In the sprung joints of a walking exoskeleton, needle rollers keep an aluminium link from tilting between two aluminium carriers. The rollers need a track that the aluminium cannot give. Design that track.

- Rollers: Ø2 × 7.8, hardened, lying radially with their middles 37 mm from the joint's axis, two to a track.
- They stand 3° each side of the track's middle and roll a further 3° each way.
- Load: up to 1100 N on a pair.
- Room: between radii 31 and 43.5, and 22 mm long across the radius. Beside some tracks, windows for springs cut off the two inner corners of this room: 32 mm out from the axis their edges are 10.5 mm from the track's middle line, and they lean away from it by 40° going outward.
- The link is only 8 mm thick and has tracks on both faces, so take little depth.
- Tracks lie in pockets; both faces of a track must be flat and parallel.
- Greased, indoors.
- 5,760 a year.

Each roller carries 550 N on a line 7.8 mm long. Against a flat steel face that is 0.418 × √(550 × 206,000 / 7.8) = about 1600 MPa. Aluminium would dent, so the track is O1 tool steel hardened to 60 HRC.

A plain plate, 20 × 10 × 0.5, is enough. The 10 mm width leaves 1.1 mm beyond each end of a roller. At 6° from the middle a roller's outer end is 4.3 mm off centre, well inside the half length of 10. A thickness of 0.5 keeps the pocket shallow, and the aluminium behind it gives the support.

Blanks are cut from soft strip, tumbled, hardened, tempered in stacks clamped between flat plates, which takes out most of the distortion of hardening, and then ground on both faces. Grinding alone would not do: the magnet draws so thin a plate flat, and it springs back when let go. Corners of 1.7 radius let a small end mill cut the matching pocket. With 0.1 of room round the plate, they also leave 1 mm of aluminium between the pocket and the springs' windows. The plate is the same either way up, so none can be fitted wrongly.

The part in build123d (millimetres):

```python
"""Needle race, the track of the rollers. The origin is the middle of one face, 37 mm from the joint's axis; Y runs along the radius."""

import math
from functools import cache
from build123d import *

RACE_L = 20
RACE_W = 10
RACE_T = 0.5
RACE_CORNER = 1.7
ADD = Mode.ADD


def prism(face, z0, z1, mode=ADD, at=Plane.XY):
    add([at * Pos(0, 0, z0) * Solid.extrude(f, (0, 0, z1 - z0)) for f in face.faces()], mode=mode)


def route(corners, closed=False):
    """Lines and tangent arcs past (x, y, radius) corners."""
    points, edges, arcs = [Vector(c[0], c[1]) for c in corners], [], []
    for k, (p, c) in enumerate(zip(points, corners)):
        r = c[2] if len(c) > 2 and (closed or 0 < k < len(points) - 1) else 0
        if not r:
            arcs.append((p, None, p))
            continue
        back, on = (points[k - 1] - p).normalized(), (points[(k + 1) % len(points)] - p).normalized()
        half = math.acos(back.dot(on)) / 2
        arcs.append((p + back * (r / math.tan(half)), p + (back + on).normalized() * (r / math.sin(half) - r), p + on * (r / math.tan(half))))
    for k, (start, middle, end) in enumerate(arcs):
        if middle is not None:
            edges.append(Edge.make_three_point_arc(start, middle, end))
        if (closed or k < len(arcs) - 1) and (end - arcs[(k + 1) % len(arcs)][0]).length > 1e-6:
            edges.append(Edge.make_line(end, arcs[(k + 1) % len(arcs)][0]))
    return edges


def upward(face):
    return face if face.normal_at().Z > 0 else -face


def outline(corners, r=0):
    """A flat face inside corners that are rounded by their own radius, or by r."""
    return upward(Face(Wire(route([c if len(c) > 2 else (*c, r) for c in corners], closed=True))))


def pane(x0, x1, y0, y1, r=0):
    return outline([(x0, y0), (x1, y0), (x1, y1), (x0, y1)], r)


def race_outline(room=0.0):
    return pane(-RACE_L / 2 - room, RACE_L / 2 + room, -RACE_W / 2 - room, RACE_W / 2 + room, RACE_CORNER + room)


@cache
def make_race():
    with BuildPart() as p:
        prism(race_outline(), 0, RACE_T)
    return p.part


result = make_race()
```
